Two side plates, joined at the top, make the handle of a small toggle clamp; this is the one on the side of the pins' heads. Measure from the lower pin up the handle, and sideways from the clamp's middle plane. Pins at 0 and 34 mm are fast in the plate by knurls 2.7 mm long, whose crests are rolled up from Ø5.58. At both pins the plate runs beside parts that reach 6.15 mm from the middle. Between the pins, rivet heads Ø8.5 that reach 7.55 mm from the middle sweep past underneath, with their centres 15 to 21 mm up. From 59 mm upward the plate lies flat against its partner at the middle plane, inside a soft grip, where a hand pushes with up to 100 N about 78 mm up. When the clamp holds its worst load, the pins pull apart with 1.65 kN per plate. The shop needs 50,000 a year, plus as many partners with Ø4.5 holes.

Every demand here is a change of distance from the middle plane, so a bent strip does the job: S355, 15 × 3 mm, cut and formed in a progressive die. The outline is symmetric, so the same die with other punches makes the partner.

The inner face lies at 6.3 mm by the pins, 0.15 mm clear of the moving parts. Between 7.5 and 26.5 mm up, the strip steps out by 3 mm, which leaves 1.75 mm over the crowns of the rivet heads. The step costs strength: 1,650 / 45 = 37 MPa of pull plus 1,650 × 3 / 22.5 = 220 MPa of bending, still below the steel's yield of 355 MPa. Its bends start one thickness from the holes, so that forming doesn't distort them.

From 46.5 to 57.5 mm the strip cranks in to the middle plane, just before the grip begins. The holes are pierced to Ø5.5 for the knurls to bite. Both ends are round.

The model, in CadQuery:

```python
"""Handle half."""

import cadquery as cq

T = 3
BEND_R = 2.5  # inside; the least that the strip bears
SEAM = 0.3  # at the middle plane, between the two plies of the clamp's arm; a cheek of the base or link lies outside each
PLAY = 0.15  # between that cheek and this plate
ARM_HALF = SEAM / 2 + T
CHEEK_IN = ARM_HALF
CHEEK_OUT = CHEEK_IN + T
HANDLE_IN = CHEEK_OUT + PLAY
AC = 34
PIVOT_D = 5.5
HANDLE_W, HANDLE_L = 15, 96
STEP, STEP_RUN, STEP_FROM, STEP_TO = 3, 3, 7.5, 26.5  # one thickness clear of the pierced holes
CRANK_FROM, CRANK_TO = 46.5, 57.5
HANDLE_LINE = [(y + T / 2, z) for y, z in (
    (HANDLE_IN, -HANDLE_W / 2), (HANDLE_IN, STEP_FROM),
    (HANDLE_IN + STEP, STEP_FROM + STEP_RUN), (HANDLE_IN + STEP, STEP_TO - STEP_RUN),
    (HANDLE_IN, STEP_TO), (HANDLE_IN, CRANK_FROM), (0, CRANK_TO), (0, HANDLE_L))]
hole_d = PIVOT_D

path = cq.Wire.makePolygon([cq.Vector(0, y, z) for y, z in HANDLE_LINE]).fillet(BEND_R + T / 2)
strip = (
    cq.Workplane("XY", origin=(0, *HANDLE_LINE[0]))
    .rect(2 * HANDLE_W, T)
    .sweep(path)
)

outline = (
    cq.Workplane("XZ")
    .moveTo(0, (HANDLE_L - HANDLE_W / 2) / 2)
    .slot2D(HANDLE_L + HANDLE_W / 2, HANDLE_W, 90)
    .pushPoints([(0, 0), (0, AC)])
    .circle(hole_d / 2)
    .extrude(HANDLE_W, both=True)
)

result = strip.intersect(outline)
```
